- Two lens carriers slide inside this tube and a cam sleeve turns on its outside, in a microscope's zoom.
- Datum: the chassis face it bolts against. Distances run forward along the axis.
- Chassis: 22.4 mm bore, at least 1.8 mm deep; three M2 screws on a 29 mm circle, at 80, 180 and 280 degrees from the followers.
- Carriers: 16.96 mm across. Their followers, with 2.56 mm necks, stand in one line and travel between 26.7 and 71.2 mm; they must not rotate.
- Cam sleeve: 21 mm bore, from 6.5 to 76 mm. A 23.4 x 26.8 mm wave washer behind it needs a shoulder at 5.9 mm.
- End collar: 20 mm bore, from 76 mm to the tube's end at 80.9 mm. One M2 radial set screw at 79.1 mm must pull it tight against that end, at any angle.
- A 2 mm setting pin enters at 16.5 mm, in the followers' line.
- Forces of a few newtons; no stray reflections inside. 8,000 a year.

Two sliding fits share this wall, so I turn and ream it in one chucking from brass, which, lightly greased, runs well enough against the brass sleeve and carriers. The bore is 17 mm, 0.04 mm over the carriers; the outside is 20.92 mm, 0.08 mm under the sleeve. That leaves about 2 mm of wall.

One straight slot, 2.6 mm wide with round ends, guides both followers and stops them turning. It runs slightly past their travel at each end, so it never acts as the stop, and it stays closed at both ends to keep the tube stiff.

At the rear a 34 mm flange, 3.5 mm thick, is tapped for the M2 screws, and a 22.36 mm spigot centres it. At the front I turn a groove with one conical side. The collar's set screw presses on that cone and draws the collar onto the end face, and because the groove runs all round, any angle works. The bore is blackened.

The model, in OpenSCAD:

```openscad
/* Guide tube. Z runs rearward along the axis, and the chassis face lies at z = 89.5: a distance in the brief is 89.5 - z. The followers' line is on +X. */

$fn = 96;
eps = 0.01;

BREAK = 0.2;
PIN_D = 2;
WAVE_GAP = 0.9;  // every wave washer is squeezed to this height
LEAN = 6;
VIEW = 45;
FOCUS_Z = -152;
WORKING = 105.5;
BEND_Z = 55;  // height of the axis's bend
ARM = 18.7;  // from the deflecting prism to the prism cover
// magnification to this power follows the knob evenly
ZOOM_LOW = 0.7;
ZOOM_HIGH = 4.5;
ZOOM_LAW = -0.4;
// focal lengths
F_FRONT = 35;
F_VARIATOR = -8;
F_COMPENSATOR = 31;
FRONT_AT = 2.5;  // front lens
FIELD_STOP = 10;  // image below the eyepiece's shoulder
GLASS = 1.517;  // index of the prisms
PRISM_APERTURE = 14;
PRISM_Z = BEND_Z + PRISM_APERTURE / 2;
PORRO = 18;
PORRO_OFFSET = 22;
TOWER_BORE = 22.4;
END_TOP = 13.5;
SLEEVE_D = 26;
GUIDE_BORE = 17;
SLEEVE_BORE = 21;
DOVETAIL = [19.96, 19];
DOVETAIL_Z = [9.1, 10.3, 11.6];
GUIDE_END = 8.6;
GEAR_TOP = 82.7;
GEAR_HUB = 27;
FLANGE_D = 34;
FLANGE_AT = 86;
FLANGE_TOP = 89.5;
SPIGOT_L = 1.8;
FLANGE_PCD = 29;
FLANGE_ANGLES = [80, 180, 280];  // clear of the prism on both sides
PLAY = 0.04;
LENS_DROP = 3.5;
GUIDE_SLOT = 2.6;
CAM_OVERRUN = 4;  // degrees of slot beyond each stop of the drive
RIG_AT = 73;  // a pin through sleeve and guide tube holds the highest zoom while the drive is meshed
RING_TEETH = 40;
TRANSFER_TEETH = 36;
WHEEL_TEETH = 18;
PINION_TEETH = 24;
KNOB_TURN = 240;
CAM_TURN = KNOB_TURN * PINION_TEETH / WHEEL_TEETH * TRANSFER_TEETH / RING_TEETH;
EYE_TOP = 84;

function polar(r, angle) = [r * cos(angle), r * sin(angle)];

PRISM_PATH = PRISM_APERTURE * (1 + 0.5 / cos(VIEW));
PRISM_AT = (PRISM_Z - FOCUS_Z) / cos(LEAN) - WORKING;

ZOOM_SPAN = pow(ZOOM_LOW, ZOOM_LAW) - pow(ZOOM_HIGH, ZOOM_LAW);
PORRO_PATH = 3 * PORRO + PORRO_OFFSET;
IMAGE_AT = PRISM_AT + ARM + EYE_TOP - FIELD_STOP - PORRO + (PRISM_PATH + PORRO_PATH) / GLASS;

// Places of variator and compensator that hold the image still, for a turn of the cam from the highest zoom.
function lenses_at(turn) =
    let (
        first = 1 / ((WORKING + FRONT_AT) / F_FRONT - 1),
        first_image = FRONT_AT + F_FRONT * (1 + first),
        rest = pow(pow(ZOOM_HIGH, ZOOM_LAW) + ZOOM_SPAN * turn / CAM_TURN, 1 / ZOOM_LAW) / first,
        a = F_VARIATOR + F_COMPENSATOR / rest,
        b = IMAGE_AT - first_image - 2 * (F_VARIATOR + F_COMPENSATOR),
        c = F_VARIATOR + F_COMPENSATOR * rest,
        second = 2 * c / (b + sqrt(b * b - 4 * a * c))
    )
    [first_image + F_VARIATOR * (1 + 1 / second), IMAGE_AT - F_COMPENSATOR * (1 + rest / second)];

STROKES = [for (n = [0, 1]) [for (k = [0:40]) lenses_at(CAM_TURN * k / 40)[n] + LENS_DROP]];
GUIDE_SLOT_ENDS = [lenses_at(CAM_TURN + CAM_OVERRUN)[0] + LENS_DROP - 0.3, max(STROKES[1]) + 0.5];

function unit(v) = v / norm(v);

// The corner b between its neighbours a and c, broken if it is sharp.
function corner(a, b, c) =
    let (u = unit(b - a), v = unit(c - b))
    cross(u, v) > 0.9 && min(norm(b - a), norm(c - b)) > 2.2 * BREAK
        ? [b - u * BREAK, b + v * BREAK]
        : [b];

// The half section (radius, z) of a turned piece from its contour (diameter, z), with its outer corners broken.
function section(contour) =
    let (p = [for (q = contour) [q[0] / 2, q[1]]], n = len(p))
    [for (i = [0:n - 1]) each corner(p[(i + n - 1) % n], p[i], p[(i + 1) % n])];

GUIDE_TUBE = section([
    [DOVETAIL[0], GUIDE_END],
    [DOVETAIL[0], DOVETAIL_Z[0]],
    [DOVETAIL[1], DOVETAIL_Z[1]],
    [DOVETAIL[1], DOVETAIL_Z[2]],
    [DOVETAIL[0], DOVETAIL_Z[2]],
    [DOVETAIL[0], END_TOP + BREAK],
    [SLEEVE_BORE - 2 * PLAY, END_TOP + BREAK],
    [SLEEVE_BORE - 2 * PLAY, GEAR_TOP + WAVE_GAP],
    [GEAR_HUB, GEAR_TOP + WAVE_GAP],
    [GEAR_HUB, FLANGE_AT],
    [FLANGE_D, FLANGE_AT],
    [FLANGE_D, FLANGE_TOP],
    [TOWER_BORE - PLAY, FLANGE_TOP],
    [TOWER_BORE - PLAY, FLANGE_TOP + SPIGOT_L],
    [GUIDE_BORE, FLANGE_TOP + SPIGOT_L],
    [GUIDE_BORE, GUIDE_END]
]);

module guide() {
    rotate_extrude() polygon(GUIDE_TUBE);
}

module slot() {
    hull()
        for (z = GUIDE_SLOT_ENDS)
            translate([0, 0, z]) rotate([0, 90, 0]) cylinder(d = GUIDE_SLOT, h = SLEEVE_BORE);
}

module flange_screws() {
    // the holes just touch the hub's circle, so they turn a flat towards it
    for (angle = FLANGE_ANGLES)
        translate([0, 0, FLANGE_AT - eps])
            translate(polar(FLANGE_PCD / 2, angle))
                rotate(180 / $fn)
                    cylinder(d = 2, h = FLANGE_TOP - FLANGE_AT + 2 * eps);
}

module rig_hole() {
    translate([0, 0, RIG_AT]) rotate([0, 90, 0]) cylinder(d = PIN_D, h = SLEEVE_D / 2);
}

difference() {
    guide();
    slot();
    flange_screws();
    rig_hole();
}
```
